The last link of a robot's wrist pitches ±125° and carries the reducer that turns the tool. Datum: where the pitch axis (Y) crosses the tool axis (X).
- Pitch reducer: 126 mm output at Y = 42, eight M10 screws on a 104 mm circle. The fixed wrist begins at Y = 46. In front it is round about the pitch axis, 108 mm in radius there and 116 mm at Y = 104.
- Tool reducer: 150 mm body from X = 131; 184 mm flange bearing at X = 163, twelve M8 screws on a 168 mm circle.
- Inside, two mitre gears, 53.5 mm across, mesh in oil. Bearings: 32 × 7 mm at Y = 30 to 37, with a 28 mm seal outside it; 62 × 16 mm at X = 56 to 72. Both gears must go in from outside.
- Rear: within 125 mm of the pitch axis.
- A zero gauge (M8) points at the tool flange.
- The pitch axis's own zero gauge sits on the fixed wrist. At zero pitch it points at X = −112, Y = −45 on this link, from behind and from the far side, 35° off the tool axis, and needs a notch there.
- Load: 150 kg, 465 mm out and 200 mm aside; 2.0 kN m peak.
- Up to 40 K above room temperature, IP65.
- 300 a year.

Two crossing gear shafts and two reducers need one stiff, oil-tight shell. At 300 a year I sand cast it round a single core and mill it from three sides.

Ductile iron grows with the steel bearings. In aluminium the 62 mm seat would open 0.03 mm over 40 K and let the gears shift. The wall is 13 mm.

The side toward the pitch reducer is faced at Y = 44, which leaves 2 mm to the fixed wrist. The back is a dome, 114 mm deep, so it turns past the wrist's neck.

The way in for the gears decides the openings. One enters from the far side through a 68 mm hole, later shut by a 72 mm pressed cap. The other enters from the front, through the reducer's seat and a 55 mm passage. A circlip in a groove in front of the 62 mm bearing holds it.

Two M10 × 1 ports in the far side serve for oil. The gauge's seat is in the same side, near the front face.

Two of the pitch reducer's eight M10 holes, those at X = 48, open into the oil: drilled 21 mm deep, they cut 1.3 mm into the 55 mm passage. Their screws go in with thread lock that seals.

The boss on the back has a sloping face for the wrist's gauge. On a bare face the gauge would find nothing, and the pitch axis couldn't be zeroed. So a 6 mm notch, 0.5 mm deep at its edge, is drilled square to that face at X = −112, Y = −45, Z = 0. That takes one more turn of the machine's table.

The part in build123d (millimetres):

```python
"""Swing housing."""

import functools
import math
from bisect import bisect
from collections import namedtuple
from itertools import accumulate
from build123d import *

X, Y, Z = Vector(1, 0, 0), Vector(0, 1, 0), Vector(0, 0, 1)
ORIGIN = Vector(0, 0, 0)
PITCH = {3: 0.5, 4: 0.7, 5: 0.8, 6: 1, 8: 1.25, 10: 1.5, 12: 1.75, 16: 2, 20: 2.5, 24: 3}
LEAD = 0.5  # lead-in chamfer of shafts and bores
CORD = 2
STOCK = 3  # machining stock on castings
DRAFT = 1.5
Holes = namedtuple("Holes", "name points way d depth kind pitch", defaults=("drill", None))
Seat = namedtuple("Seat", "name centre way d height lead", defaults=(0,))
Scallops = namedtuple("Scallops", "name points way centre width height")
Channel = namedtuple("Channel", "name a b way width height")


def plane(point, way, turn=0):
    """The plane through a point that faces `way`, turned about its normal."""
    across = Y if abs(way.X) > 0.9 else X
    across -= way * across.dot(way)
    return Plane(Vector(point), across.rotate(Axis(ORIGIN, way), turn), way)


def at(point, way=Z, turn=0):
    return plane(point, way, turn).location


def ring(centre, way, circle, count, start=None):
    """Points evenly spaced on a bolt circle; the first lies half a pitch round unless `start` says otherwise."""
    start = 180 / count if start is None else start
    return [plane(centre, way, start + 360 * k / count).from_local_coords((circle / 2, 0)) for k in range(count)]


def corners(centre, way, long, wide):
    """Four points of a rectangle, or two of a line if one side is 0."""
    spots = sorted({(u * long / 2, v * wide / 2) for u in (-1, 1) for v in (-1, 1)})
    return [plane(centre, way).from_local_coords(spot) for spot in spots]


def shifted(points, by):
    return [Vector(point) + by for point in points]


def polar(radius, angle):
    return radius * math.cos(math.radians(angle)), radius * math.sin(math.radians(angle))


Reducer = namedtuple("Reducer", "flange body carrier length flange_from flange_to case_screws output_screws hollow cord case_seal face_seal")
WRIST_REDUCER = Reducer(184, 150, 126, 64, 17, 32, (168, 12, 8), (104, 8, 10), 60, CORD, 10.5, 120)
BEARINGS = {"6002": (15, 32, 9), "6008": (40, 68, 15), "6206": (30, 62, 16), "6804": (20, 32, 7),
            "6805": (25, 37, 7), "6808": (40, 52, 7), "6812": (60, 78, 10), "6904": (20, 37, 9), "6909": (45, 68, 12)}
Circlip = namedtuple("Circlip", "groove width thick slot")
CIRCLIPS = {15: Circlip(14.3, 2.2, 1, 1.1), 20: Circlip(19, 2.6, 1.2, 1.3), 40: Circlip(37.5, 4.4, 1.75, 1.85),
            32: Circlip(33.7, -3.2, 1.2, 1.3), 62: Circlip(65, -5.5, 2, 2.15), 68: Circlip(71, -6.1, 2.5, 2.65)}
GAUGE_GAP = 20


def bolt_ring(centre, way, screws):
    return ring(centre, way, screws[0], screws[1])


def tapped_ring(name, centre, way, screws, depth):
    return Holes(name, bolt_ring(centre, way, screws), way, screws[2], depth, "tap")


def small_port(name, points, way, depth):
    """The spot face and thread of an M10 oil plug."""
    return [Holes(f"{name} spot face", shifted(points, way * 5), way, 16, 5, "flat"), Holes(name, points, way, 10, depth, "tap", 1)]


def gauge_thread(point, way):
    return Holes("cartridge thread", [point], way, 8, GAUGE_GAP + 1, "tap")


def gauge_port(point, way):
    return [Holes("cartridge seat", [point + way * 18], way, 22, 18, "flat"), gauge_thread(point, way)]


def notch(point, way):
    """The notch that a zero gauge's feeler finds."""
    return Holes("mastering notch", [point], way, 6, 0.5)


def housing(number):
    """Bore (H7) and depth of a ball bearing's seat in a casting."""
    return BEARINGS[number][1:]


A5_OUTPUT = Y * 42
A6_OUTPUT = 195
A6_INPUT = A6_OUTPUT - WRIST_REDUCER.length
PITCH_BEARING_Z, OUTPUT_BEARING_Z = 30, 56
PITCH_SEAL = (20, 28, 4)
A5_NOTCH, A5_GAUGE_WAY = Vector(-112, -45, 0), Vector(*polar(1, 215))
SWING_FACE, SWING_FRONT, SWING_BACK, SWING_WALL = 44, 206, -92, 13
SWING_SECTIONS = [(-114, 112, -90), (12, 111, -90), (60, 99, -90), (102, 88, -90), (150, 94, -94)]
SWING_BARREL = [(80, 113), (148, 116, 8), (204, 142, 20), (204, 183), (201, 185), (204, 187), (204, SWING_FRONT + STOCK)]
A6_FLANGE_SEAT = X * (A6_OUTPUT - WRIST_REDUCER.flange_to)
END_CAP = (72, 9)
SWING_PLUGS, A6_GAUGE = corners((78, -85, 0), Y, 0, 56), Vector(199.5, -100, 0)
OUTPUT_GROOVE = Seat("output circlip groove", X * (OUTPUT_BEARING_Z + BEARINGS["6206"][2]), X, CIRCLIPS[62].groove, CIRCLIPS[62].slot)
SWING_CUTS = [
    Seat("pitch face", Y * SWING_FACE, Y, 216, STOCK),
    Seat("carrier seat", A5_OUTPUT, Y, WRIST_REDUCER.carrier, SWING_FACE - A5_OUTPUT.Y, LEAD),
    Seat("seal seat", A5_OUTPUT - Y * 6, Y, PITCH_SEAL[1], 6, LEAD),
    tapped_ring("carrier screws", A5_OUTPUT, Y, WRIST_REDUCER.output_screws, 18),
    Seat("cap face", Y * SWING_BACK, -Y, 104, STOCK),
    Seat("cap seat", Y * (SWING_BACK + END_CAP[1]), -Y, *END_CAP, LEAD),
    Seat("cap hole", Y * (SWING_BACK + 24), -Y, 68, 24 - END_CAP[1]),
    Seat("gear room", Y * PITCH_BEARING_Z, -Y, 56, STOCK),
    Seat("pitch bearing seat", Y * (PITCH_BEARING_Z + BEARINGS["6804"][2]), -Y, *housing("6804"), LEAD),
    *small_port("oil ports", SWING_PLUGS, -Y, 15),
    *gauge_port(A6_GAUGE, -Y),
    notch(A5_NOTCH, A5_GAUGE_WAY),
    Seat("front face", X * SWING_FRONT, X, 214, STOCK),
    Seat("reducer pocket", A6_FLANGE_SEAT, X, 186, SWING_FRONT - A6_FLANGE_SEAT.X),
    Seat("reducer seat", X * (A6_INPUT - 2), X, WRIST_REDUCER.body, A6_FLANGE_SEAT.X - A6_INPUT + 2, 1),
    tapped_ring("reducer screws", A6_FLANGE_SEAT, X, WRIST_REDUCER.case_screws, 17),
    Seat("output bearing seat", X * OUTPUT_BEARING_Z, X, housing("6206")[0], A6_INPUT - 2 - OUTPUT_BEARING_Z, LEAD),
    Seat("gear passage", X * 18, X, 55, OUTPUT_BEARING_Z - 18),
]


def outline(points):
    """A face through points (x, y), or (x, y, radius) where the corner is rounded."""
    with BuildSketch() as sketch:
        with BuildLine():
            Polyline(*[point[:2] for point in points], close=True)
        make_face()
        for x, y, radius in (point for point in points if len(point) == 3):
            fillet(sketch.vertices().sort_by_distance((x, y, 0))[0], radius)
    face = sketch.sketch.face()
    return face if face.normal_at().Z > 0 else -face


def spun(outside, inside=(), place=Location()):
    """The solid of revolution between two (diameter, z) outlines."""
    inside = list(inside) or [(0, outside[-1][1])]
    if inside[0][0] == 0:
        inside = [(0, outside[0][1]), *inside]
    section = outline([(point[0] / 2, *point[1:]) for point in (*outside, *inside[::-1])])
    return Solid.revolve(Plane.XZ * section, 360, Axis.Z).moved(place)


def drum(d, start, way, length, draft=0):
    """A cylinder from a point; with draft it narrows along its way."""
    if not draft:
        return Solid.make_cylinder(d / 2, length, plane(start, way, 17))
    return Solid.make_cone(d / 2, d / 2 - length * math.tan(math.radians(draft)), length, plane(start, way, 17))


def pilot(holes):
    """Diameter and full depth of the drill that goes before a tap or reamer."""
    if holes.kind == "tap":
        pitch = holes.pitch or PITCH[holes.d]
        return round(holes.d - pitch + 0.001, 1), holes.depth + 2 * pitch
    return (holes.d - (0.2 if holes.d <= 13 else 0.5), holes.depth + 1) if holes.kind == "ream" else (holes.d, holes.depth)


def cutters(cut):
    """The solids that a machined feature takes away."""
    if isinstance(cut, Seat):
        mouth = [(cut.d, cut.height - cut.lead), (cut.d + 2 * cut.lead + 1, cut.height + 0.5)] if cut.lead else [(cut.d, cut.height + 0.5)]
        return [spun([(cut.d, 0), *mouth], place=at(cut.centre, cut.way, 11))]
    if isinstance(cut, Channel):
        with BuildPart() as channel:
            with BuildSketch(Plane((cut.a + cut.b) / 2, cut.b - cut.a, cut.way)):
                SlotCenterToCenter((cut.b - cut.a).length, cut.width)
            extrude(amount=cut.height + 0.5)
        return [channel.part.solid()]
    if isinstance(cut, Scallops):
        with BuildPart() as scallop:
            with BuildSketch():
                with Locations((cut.width, 0)):
                    SlotCenterToCenter(2 * cut.width, cut.width)
            extrude(amount=cut.height)
        return [scallop.part.solid().moved(Plane(point, point - cut.centre, cut.way).location) for point in cut.points]
    d, depth = pilot(cut)
    point_depth = 0 if cut.kind == "flat" or d > 25 else d / 2 * math.tan(math.radians(31 if cut.kind == "sink" else 20))
    shank = [(d, -cut.depth), (cut.d, -cut.depth)] if d != cut.d else []
    mouth = [(d / 2, -d / 2), (d + 0.5, 0.5)] if cut.kind == "sink" else [(cut.d / 2, 0.5)]
    section = outline([(0, -depth - point_depth), (d / 2, -depth), *[(a / 2, z) for a, z in shank], *mouth, (0, 0.5)])
    hole = Solid.revolve(Plane.XZ * section, 360, Axis.Z)
    return [hole.moved(at(point, cut.way)) for point in cut.points]


def machine(cuts):
    """Cuts seats, faces and holes in the open part."""
    add([solid for cut in cuts for solid in cutters(cut)], mode=Mode.SUBTRACT, clean=False)


def cut_groove(groove):
    """Cuts a groove in a bore of the open part."""
    add(drum(groove.d, groove.centre, groove.way, groove.height), mode=Mode.SUBTRACT, clean=False)


def section(x, y0, y1, z0, z1, n, mid, slope):
    """The outline across X at x: y0 to y1 wide at height mid, z0 to z1 high; n is its fullness above and below."""
    y, half, edges = (y0 + y1) / 2, (y1 - y0) / 2, []
    for high, power in zip((z1 - mid, z0 - mid), n):
        lean = min(slope * abs(high), 0.6 * half)
        turns = [k * math.pi / 400 for k in range(401)]
        rise = [abs(math.sin(t)) ** (2 / power) if 0 < k < 400 else 0 for k, t in enumerate(turns)]
        fine = [Vector(x, y + (half - lean * r) * math.copysign(abs(math.cos(t)) ** (2 / power), math.cos(t)), mid + high * r)
                for t, r in zip(turns, rise)]
        run = [0, *accumulate((b - a).length for a, b in zip(fine, fine[1:]))]
        spots = [(bisect(run, s := run[-1] * k / 18) - 1, s) for k in range(1, 18)]
        points = [fine[0], *(fine[i] + (fine[i + 1] - fine[i]) * ((s - run[i]) / (run[i + 1] - run[i])) for i, s in spots), fine[-1]]
        ways = [Vector(0, -lean, way * high).normalized() * (run[-1] / 18) for way in (1, -1)]
        edges.append(Edge.make_spline(points, ways, parameters=list(range(19)), scale=False))
    return Wire(edges)


def rounded(row, depth, how):
    """Rows that close an end over `depth`, as a "dome" or as a barrel about "z"."""
    x, y0, y1, z0, z1, n, mid = row
    y, out = (y0 + y1) / 2, []
    for f in (0.12, 0.2, 0.3, 0.4, 0.5, 0.6, 0.7, 0.8, 0.87, 0.93, 0.97, 0.99, 1):
        high = f if how == "dome" else 1 - (1 - f) ** 4 * 1.3
        out.append((x + depth * (1 - math.sqrt(1 - f * f)), y + (y0 - y) * f, y + (y1 - y) * f,
                    mid + (z0 - mid) * high, mid + (z1 - mid) * high, n, mid))
    return out


def even(rows):
    """Rows at even steps, on curves that pass through the given ones and never overshoot them."""
    flat = [(*r[:5], *r[5], r[6]) for r in rows]
    gaps = [math.hypot(b[0] - a[0], max(abs(v - u) for u, v in zip(a[1:5], b[1:5]))) for a, b in zip(flat, flat[1:])]
    rates = [[(v - u) / h for u, v in zip(a, b)] for a, b, h in zip(flat, flat[1:], gaps)]
    slopes = [rates[0], *([2 * p * q / (p + q) if p * q > 0 else 0 for p, q in zip(a, b)] for a, b in zip(rates, rates[1:])), rates[-1]]
    out, count = [], min(max(round(sum(gaps) / 30), 20), 40)
    for i in range(count):
        s, k = i * sum(gaps) / (count - 1), 0
        while k < len(gaps) - 1 and s > gaps[k]:
            s, k = s - gaps[k], k + 1
        t, h = s / gaps[k], gaps[k]
        r = [(1 + 2 * t) * (1 - t) ** 2 * a + t * (1 - t) ** 2 * h * p + t * t * (3 - 2 * t) * b + t * t * (t - 1) * h * q
             for a, b, p, q in zip(flat[k], flat[k + 1], slopes[k], slopes[k + 1])]
        out.append((*r[:5], (r[5], r[6]), r[7]))
    return out


def lofted(rows, wall=0, start=None, end=None):
    """A smooth solid along X through rows (x, -top, -bottom, far side, near side, fullness, parting).
    start, end: (depth, "dome" or "z") closes that end. With a wall: the room inside."""
    rows = [(r[0], r[1] + wall, r[2] - wall, r[3] + wall, r[4] - wall, *r[5:]) for r in rows]
    if start:
        rows = rounded((rows[0][0] + wall, *rows[0][1:]), start[0] - wall, start[1]) + rows[1:]
    if end:
        rows = rows[:-1] + rounded((rows[-1][0] - wall, *rows[-1][1:]), wall - end[0], end[1])[::-1]
    rows = even(rows)
    near = [(rows[max(k - 1, 0)], rows[min(k + 1, len(rows) - 1)]) for k in range(len(rows))]
    steep = [min(math.hypot(1, max(abs(b[1] - a[1]), abs(b[2] - a[2])) / (b[0] - a[0])), 4) for a, b in near]
    return Solid.make_loft([plane(ORIGIN, Y) * section(*r, math.tan(math.radians(DRAFT)) * s) for r, s in zip(rows, steep)])


def swing_loft(wall=0):
    rows = [(x, -half, half, far, SWING_FACE - 3, (4, 2.3), 0) for x, half, far in SWING_SECTIONS]
    return lofted(rows, wall, (-SWING_SECTIONS[0][0], "dome"))


@functools.cache
def swing_body():
    with BuildPart() as body:
        add(swing_loft())
        add(spun(SWING_BARREL, place=at(ORIGIN, X)))
        add(drum(168, ORIGIN, Y, SWING_FACE + STOCK, 3))
        add(drum(100, Y * -60, -Y, STOCK - SWING_BACK - 60, 10))
        add(drum(24, X * (A5_NOTCH.X + 5), -Y, 56, DRAFT).split(plane(A5_NOTCH, A5_GAUGE_WAY), Keep.BOTTOM))
    return body.part


@functools.cache
def swing_room():
    with BuildPart() as room:
        add(swing_loft(SWING_WALL))
        add(drum(300, X * 108, X, 60), mode=Mode.SUBTRACT)
        add(drum(300, Y * 14, Y, 60), mode=Mode.SUBTRACT)
        add(drum(82, X * (OUTPUT_BEARING_Z - 6), X, 74), mode=Mode.SUBTRACT)
        add(drum(58, Y * (PITCH_BEARING_Z - STOCK), -Y, 20))
        add(drum(62, Y * -50, -Y, 50))
        add(spun([(49, 10), (49, A6_INPUT + 1), (144, A6_INPUT + 1), (144, A6_FLANGE_SEAT.X + STOCK),
                  (180, A6_FLANGE_SEAT.X + STOCK), (180, SWING_FRONT + 8)], place=at(ORIGIN, X)))
    return room.part


def make_swing_housing():
    with BuildPart() as housing:
        add(swing_body())
        add(swing_room(), mode=Mode.SUBTRACT)
        machine(SWING_CUTS)
        cut_groove(OUTPUT_GROOVE)
    return housing.part


result = make_swing_housing()
```
